This floor carries the works of a window cleaning robot, held to damp glass by up to 3 kPa of vacuum; 30,000 a year. With x/y from its middle and z from the glass, wheels turn on ±74/0, with hubs up to z 19.2, rims up to 18.7 and between them tracks at 17.6, under seals of 91.6 mm bore, and above each a drive with a 20 mm spigot pulls outward with up to 30 N on feet at z 28.5, at 91.5/25, 47.6/−15.3 and 108.6/−16.2, its motor, 29.7 mm across, lying along x from 33.1 to 70.5 at y −43.3 and z 38.5; the other drive is turned half round. The shell (seam z 31, 281 x 131 mm) is screwed at 0/±47 (z 48) and ±114/±39 (z 39), the duct cover (underside z 29.4) at ±38/±21, the main board (z 49.5) at 53/28, 99/32 and 114/−9, its pressure port at 64/37, and a lamp board (z 28) at ±19.5/57.2 over a 28 x 6 mm lens; a 54 x 24 x 24 mm battery lies at −57/−43.5, and a 4 mm cord passes at ±134.5/0.

So many neighbours on one floor call for a single injection moulding. ABS is tough enough for drops, and 1.9 mm makes a stiff floor. All bosses stand along z with 0.7° of draft, so the tool opens straight.

An oval wall rising to z 28 makes the vacuum duct. Windows inside it open toward each wheel, within 44 mm of the wheel's axis and so inside the seal. A bead 1.3 mm high centres each seal. A hollow post with a 4.2 mm bore brings one pad's vacuum up to the pressure port.

Each drive foot gets a boss with two cheeks 3 mm higher, which guide the drive down and hold its angle until it is screwed. Tall screw wells and board posts are cored from below to keep their walls thin. A lip rises 1.8 mm above the seam to locate the shell, and the cord gets a 4.6 mm hole at each end.

The part in CadQuery (millimetres):

```python
"""Base."""

from math import atan, cos, degrees, radians, sin, tan
import cadquery as cq

WALL, THIN, DRAFT = 1.9, 1.5, 0.7  # housing wall, inner wall, degrees
PILOT, CLEAR, HEAD_HOLE, BOSS = 2.3, 3.2, 6.2, 5.8  # for thread-forming screws 2.9
PILOT_S = 1.7
BOSS_S = 4.4
FOAM, SQUEEZE = 2, 0.6  # foam sheet, and how far it is pressed
PAD_X = 74
SEAL_R = 45.8
SEAL_H = 1.3
WINDOW_R = 44
END_X, BASE_Z, SEAM_Z, SEAM_R = 75, 20, 31, 65.5
FLOOR_Z = BASE_Z + WALL
BAND = [(64.1, BASE_Z, 2.5), (SEAM_R - 0.02, SEAM_Z - 1.3), (SEAM_R, SEAM_Z)]
LIP_IN, LIP_OUT, LIP_Z = 62.9, 63.9, 32.8
EYE_X = 134.5
EYE_HOLE = 4.6
NOTCH_W = 9
NOTCH_Z = 28
TOWERS = [(0, y, 48) for y in (-47, 47)] + [(x, y, 39) for x in (-114, 114) for y in (-39, 39)]  # x, y, height
LENS_Y = 57.2
LENS_L = 28
LENS_W = 6
WORM_M = 0.6
WORM_D = 7.2
WHEEL_TEETH = 54
SPUR_M = 0.8
PINION_TEETH = 12
GEAR_TEETH = 58
CENTRES, IDLER_ANGLE = SPUR_M * (PINION_TEETH + GEAR_TEETH) / 2, -57
IDLER = (CENTRES * cos(radians(IDLER_ANGLE)), CENTRES * sin(radians(IDLER_ANGLE)))
WORM_Y, WORM_Z, MOTOR_X = IDLER[1] - (WORM_D + WORM_M * WHEEL_TEETH) / 2, 38.5, -3.5
SPIGOT_D = 20
CASE_SCREWS = [(17.5, 25), (-26.4, -15.3), (34.6, -16.2)]
CASE_FOOT_Z = 28.5
CHEEK_H = 3
SLEEVE_D = 29.7
DUCT_X = 25
DUCT_R = 18.2
DUCT_TOP = 28
DECK_Z = DUCT_TOP + FOAM - SQUEEZE
MOUNTS = [(x, y) for x in (-38, 38) for y in (-21, 21)]
GROMMET_F = 1.5
BATTERY = (54, 24, 24)
BATTERY_AT = (-57, -43.5)
CRADLE_Z = 32
BOARD_Z = 49.5
BOARD_POSTS = [(53, 28), (99, 32), (114, -9)]
LAMP_BOARD_Z = 28
LAMP_SCREW_X = 19.5
SENSOR_H = 3.5
SENSOR_AT = (64, 37)
STANDPIPE_D, STANDPIPE_BORE, STANDPIPE_TOP = 8, 4.2, BOARD_Z - SENSOR_H - FOAM + SQUEEZE


def around(shape, count):
    return [shape.rotate(cq.Vector(0, 0, 0), cq.Vector(0, 0, 1), 360 * k / count) for k in range(count)]


def group(shapes):
    """Several solids on one stack."""
    return cq.Workplane("XY").add(list(shapes))


def peg(x, y, root, tip, d, draft=DRAFT):
    """A drafted boss or core pin along z, d across at its tip."""
    way = 1 if tip > root else -1
    return cq.Solid.makeCone(
        d / 2 + abs(tip - root) * tan(radians(draft)), d / 2, abs(tip - root), cq.Vector(x, y, root), cq.Vector(0, 0, way)
    )


def rib(x, y, root, tip, long, thick, draft=DRAFT):
    """A drafted bar along z, long x thick at its tip."""
    more = 2 * abs(tip - root) * tan(radians(draft))
    return (
        cq.Workplane("XY", origin=(x, y, root))
        .rect(long + more, thick + more)
        .workplane(offset=tip - root)
        .rect(long, thick)
        .loft(ruled=True)
        .val()
    )


def prism(half, start, end):
    """A bar along x, with the section that half (y, z) and its mirror image give."""
    points = half + [(-y, z) for y, z in reversed(half)]
    return cq.Workplane("YZ", origin=(start, 0, 0)).polyline(points).close().extrude(end - start).val()


def section(points):
    """A sketch through (x, z) or (x, z, corner radius)."""
    sketch = cq.Sketch().polygon([p[:2] for p in points] + [points[0][:2]])
    for x, z, radius in (p for p in points if len(p) > 2):
        sketch = sketch.vertices(cq.selectors.NearestToPointSelector((x, z, 0))).fillet(radius).reset()
    return sketch


def turned(points):
    return cq.Workplane("XZ").polyline(points).close().revolve(360, (0, 0, 0), (0, 1, 0)).val()


def stadium(half, outline):
    """A body with straight sides and half-round ends about x = +-half; outline runs upward."""
    profile = section([(0, outline[0][1]), *outline, (0, outline[-1][1])])
    plane = cq.Plane(origin=(half, 0, 0), xDir=(0, -1, 0), normal=(-1, 0, 0))
    end = cq.Workplane(plane).placeSketch(profile).revolve(180, (0, 0, 0), (0, 1, 0))
    side = cq.Workplane(plane).placeSketch(profile).extrude(2 * half)
    body = end.union(side)
    return body.union(body.rotate((0, 0, 0), (0, 0, 1), 180)).val()


def lean(height, draft=DRAFT):
    return height * tan(radians(draft))


CASE_FEET = [(side * (PAD_X + x), side * y) for side in (-1, 1) for x, y in CASE_SCREWS]


def base_pockets(grow):
    """What is cored from below: screw wells, board posts and rope notches, each with a wall of grow round it."""
    low = BASE_Z + 0.5 if grow >= 1 else BASE_Z - 1
    pockets = [peg(x, y, low, top - WALL + grow * WALL / THIN, HEAD_HOLE + 2 * grow) for x, y, top in TOWERS]
    pockets += [peg(x, y, low, BOARD_Z - 8 + grow, 2.6 + 2 * grow) for x, y in BOARD_POSTS]
    r = NOTCH_W / 2 + grow
    notch = stadium(8, [(r + lean(10, 2), low), (r, NOTCH_Z + grow * (SEAM_Z - NOTCH_Z) / THIN)])
    return pockets, around(notch.translate(cq.Vector(EYE_X + 8, 0, 0)), 2)


def base_room(into=0.0):
    return stadium(END_X, [(LIP_IN - 0.75 + into, FLOOR_Z - into, 1), (LIP_IN - 0.05 + into, SEAM_Z - 1), (LIP_IN + into, LIP_Z + 2)])


def drive_boss(x, y):
    """A boss under a foot of the gear case. Its two cheeks lead the foot in, and hold the drive at its angle until it is screwed."""
    root, top, r = FLOOR_Z - 0.5, CASE_FOOT_Z + CHEEK_H, BOSS / 2 + 0.15
    return (
        cq.Workplane(obj=rib(0, 0, root, top, 1.2, BOSS + 4.6))
        .cut(prism([(r, CASE_FOOT_Z), (r + 0.05, top - 1.2), (r + 0.9, top + 0.1)], -BOSS, BOSS))
        .union(peg(0, 0, root, CASE_FOOT_Z, BOSS))
        .rotate((0, 0, 0), (0, 0, 1), degrees(atan(y / x)))
        .translate((PAD_X + x, y, 0))
        .val()
    )


def make_base():
    (bx, by), (long, wide, _), root = BATTERY_AT, BATTERY, FLOOR_Z - 0.5
    posts, notches = base_pockets(THIN)
    room = base_room(0.6)
    base = (
        cq.Workplane(obj=stadium(END_X, BAND))
        .union(stadium(END_X, [(LIP_OUT + 0.03, SEAM_Z - 1), (LIP_OUT, LIP_Z - 0.3), (LIP_OUT - 0.25, LIP_Z)]))
        .cut(base_room())
        .union(group(posts))
        .union(group(notch.intersect(room) for notch in notches))
        .union(group(peg(x, y, BOARD_Z - 7, BOARD_Z, BOSS_S) for x, y in BOARD_POSTS))
        .union(group(boss for x, y in CASE_SCREWS for boss in around(drive_boss(x, y), 2)))
        .union(peg(*SENSOR_AT, root, STANDPIPE_TOP, STANDPIPE_D))  # brings the pad's vacuum up to the pressure sensor
    )
    duct = stadium(DUCT_X, [(DUCT_R + 0.85, root), (DUCT_R + 0.75, DUCT_TOP)])
    duct = cq.Workplane(obj=duct).cut(stadium(DUCT_X, [(DUCT_R - 0.85, root), (DUCT_R - 0.75, DUCT_TOP)]))
    base = (
        base.union(duct)
        .union(group(peg(x, y, root, DECK_Z - GROMMET_F, BOSS) for x, y in MOUNTS))
        .union(group(peg(x, LENS_Y, root, LAMP_BOARD_Z, BOSS_S) for x in (-LAMP_SCREW_X, LAMP_SCREW_X)))
    )
    for s in (-1, 1):  # battery cradle: plates with a web behind
        base = base.union(group(
            rib(bx + dx, by + s * (wide / 2 + out), root, CRADLE_Z, *size)
            for dx in (-14, 14) for out, size in ((1.2, (14, 1.1)), (2.7, (1.1, 3.6)))
        ))
        base = base.union(group(
            rib(bx + s * (long / 2 + out), by + dy, root, CRADLE_Z, *size)
            for dy, out, size in ((-2, 1.2, (1.1, 12)), (-5, 2.7, (3.6, 1.1)), (1, 2.7, (3.6, 1.1)))
        ))
    catch = rib(PAD_X + MOTOR_X - 24, WORM_Y, root, WORM_Z - SLEEVE_D / 2 - 0.3, 1.2, 12)
    base = base.union(group(around(catch, 2)))  # catches each motor in a fall
    for x in (-PAD_X, PAD_X):  # a bead centres each lip seal
        low = BASE_Z - SEAL_H
        bead = turned([(SEAL_R - 1.4, BASE_Z + 0.5), (SEAL_R - 1.3, low), (SEAL_R - 0.4, low), (SEAL_R - 0.08, low + 0.4), (SEAL_R - 0.04, BASE_Z + 0.5)])
        base = base.union(bead.translate(cq.Vector(x, 0, 0)))
    for pockets in base_pockets(0):
        base = base.cut(group(pockets))
    base = (
        base.cut(group(peg(x, y, top - WALL - 1, top + 1, CLEAR) for x, y, top in TOWERS))
        .cut(group(peg(x, y, CASE_FOOT_Z + 0.1, FLOOR_Z - 0.3, PILOT, 0.5) for x, y in CASE_FEET))
        .cut(group([
            peg(*SENSOR_AT, BASE_Z - 1, STANDPIPE_TOP + 0.1, STANDPIPE_BORE),
            peg(*SENSOR_AT, STANDPIPE_TOP + 0.1, STANDPIPE_TOP - 0.5, STANDPIPE_BORE - 0.2, 40),
        ]))
        .cut(group(around(peg(EYE_X, 0, SEAM_Z + 0.5, NOTCH_Z - 1, EYE_HOLE), 2)))
        .cut(group(peg(x, y, DUCT_TOP + 1, FLOOR_Z - 0.3, PILOT_S, 0.5) for x, y in MOUNTS))
        .cut(group(peg(x, y, BOARD_Z + 1, BOARD_Z - 6, PILOT_S, 0.5) for x, y in BOARD_POSTS))
        .cut(group(peg(x, LENS_Y, LAMP_BOARD_Z + 1, FLOOR_Z, PILOT_S, 0.5) for x in (-LAMP_SCREW_X, LAMP_SCREW_X)))
    )
    for x in (-PAD_X, PAD_X):  # seats of the gear cases' spigots
        r = SPIGOT_D / 2 + 0.1
        seat = turned([(0, BASE_Z - 1), (r, BASE_Z - 1), (r, FLOOR_Z - 0.4), (r + 0.8, FLOOR_Z + 0.4), (0, FLOOR_Z + 0.4)])
        base = base.cut(seat.translate(cq.Vector(x, 0, 0)))
    windows = (  # air windows: inside both the seal and the duct
        cq.Sketch()
        .push([(-PAD_X, 0), (PAD_X, 0)])
        .circle(WINDOW_R)
        .reset()
        .slot(2 * DUCT_X, 2 * DUCT_R - 3, mode="i")
        .vertices(">Y or <Y")
        .fillet(2)
        .reset()
    )
    lens = (
        cq.Workplane("XY", origin=(0, LENS_Y, BASE_Z - 1))
        .rect(LENS_L + 0.4, LENS_W + 0.4)
        .extrude(WALL + 1.5)
        .edges("|Z")
        .fillet(2.2)
    )
    return base.cut(cq.Workplane("XY", origin=(0, 0, BASE_Z - 1)).placeSketch(windows).extrude(WALL + 1.5)).cut(lens)


result = make_base()
```
